- Ties two landing legs of a drone together, and anchors one end of the strap that holds the battery.
- Ends: each sits in a blind round socket, 13.6 mm deep. The bore is 14.5 mm at the mouth and 14.2 mm at the floor.
- The two sockets face each other, with their floors 107.2 mm apart. They close in on the ends as the legs' clamps are fitted.
- Strap: 25 mm wide, looped round the brace near its middle.
- Load: 150 N from the strap, if one side alone holds the 4 kg pack at 2.6 times gravity. That is 102 N upright, and the strap slopes at 43 degrees.
- Open to fertiliser mist and daily rinsing.
- 6,000 a year.

Two facing sockets need only a straight round bar, and the strap wants a smooth one. Sawn tube does both with no further shaping. It is 6061-T6, deburred and anodised against fertiliser.

The diameter is 14 mm, which enters the 14.2 mm socket floors without force. The length is 107 mm, so 0.2 mm of end play remains and the sockets keep the tube in without a screw.

The sockets are narrowest at their floors, so the tube bears at its ends and spans its whole 107 mm. With 150 N in the middle the moment is 150 x 107 / 4 = 4,010 N mm. A 1 mm wall gives a modulus of 124 mm3, hence 32 MPa, far below what the alloy bears. The tube weighs about 12 g.

CAD program (CadQuery, mm):

```python
"""Brace."""

import cadquery as cq

LEG_Y = 65
BRACE_D = 14
BRACE_WALL = 1
BRACE_L = 2 * (LEG_Y - 11.5)

result = (
    cq.Workplane("XY")
    .circle(BRACE_D / 2)
    .circle(BRACE_D / 2 - BRACE_WALL)
    .extrude(BRACE_L)
)
```
